Design the flange through which a coolant manifold takes in its return flow. It bolts to a flat-faced nozzle with a full-face gasket: 279.4 mm across, eight 22.2 mm holes on a 241.3 mm circle, one of them at top centre. Behind it, on the same axis, comes a permanently joined 316 tube, 150 mm outside with a 3 mm wall. The joint is rated at 10 bar with 25% glycol at up to 66 °C, and may have to carry half of the manifold's 128 kg, centred 400 mm out from the joint face. Mass matters; the yearly need is 400.

The nozzle fixes the outline and the drilling, which leaves the thickness and the bore. The bore is 144 mm, flush with the tube. The tube butts against the back of the plate and is welded there.

At 10 bar the force on the bore is 1 × π/4 × 144² = 16.3 kN. The pipe weight, 630 N at 400 mm, pulls on the tube's upper edge like another 4 × 630 × 400/150 = 6.7 kN. The bolts stand 45.7 mm outside the tube, so the plate bends where it meets the tube: 23 000 × 45.7/(π × 150 × 14.5²/6) = 64 MPa at 14.5 mm thick. That is moderate for 316, and the flange weighs 4.9 kg.

It is laser cut from plate, holes included, and faced flat. A full-face gasket supports the plate out past the bolts, so a raised face would only add bending.

The model, in FreeCAD:

```python
"""Flange DN150."""

import math

import FreeCAD as App
import Part
from FreeCAD import Vector

T150 = (150, 3)


def bore(t):
    """Inside radius of a tube."""
    od, wall = t
    return od / 2 - wall


t, od, thick, circle, count, hole = T150, 279.4, 14.5, 241.3, 8, 22.2

flange = Part.makeCylinder(od / 2, thick)
cutters = [Part.makeCylinder(bore(t), thick)]
for i in range(count):
    angle = math.radians(45 + i * 360 / count)
    centre = Vector(circle / 2 * math.cos(angle), circle / 2 * math.sin(angle), 0)
    cutters.append(Part.makeCylinder(hole / 2, thick, centre))
flange = flange.cut(cutters)

result = flange
Part.show(result)
```
